A wooden box with a drawer needs a tray on top and a floor beneath, and one part should serve as both, which makes 20,000 a year for 10,000 boxes. The side walls' inner faces are 361 mm apart, the back wall's inner face is 265 mm behind the line where both panels must end in front, and all three walls are 12 mm thick and can be grooved 5 mm deep. The tray carries 30 N at its middle; the floor takes 76 N at its front edge from the open drawer, whose sides run within 11 mm of the walls, and the rooms are dry in winter and damp in summer.

A solid board 270 mm wide would swell and shrink with the seasons and strain the walls. Plywood hardly moves, so it can be glued into its grooves and helps to hold the box square.

The panel is 370 × 269.5 × 4 mm. It enters the side and back grooves by 4.5 mm and leaves 0.5 mm at the bottom of each, so that the walls close fully. As a beam across the 361 mm width, 30 N gives 2.7 N·m on 265 × 4² / 6 = 707 mm³, or about 4 MPa. The drawer's heavier load falls close to the walls and bends the panel little.

Tray and floor have the same outline and no holes, so a single saw setting makes both.

The model, in OpenSCAD:

```openscad
// Box panel. The tray, and the floor that the drawer slides on.

$fn = 96;

INNER = 385;  // over the outsides of the box's side walls
PLAY = 0.5;
BOX_D = 285;
BOX_T = 12;
PLY = 4;
GROOVE = 5;
STRIP_NOSE = 8;
BOX_IN = INNER - 2 * BOX_T;
PANEL_W = BOX_IN + 2 * (GROOVE - PLAY);
PANEL_D = BOX_D - STRIP_NOSE - BOX_T + GROOVE - PLAY;

translate([-PANEL_W / 2, 0, 0])
    cube([PANEL_W, PANEL_D, PLY]);
```
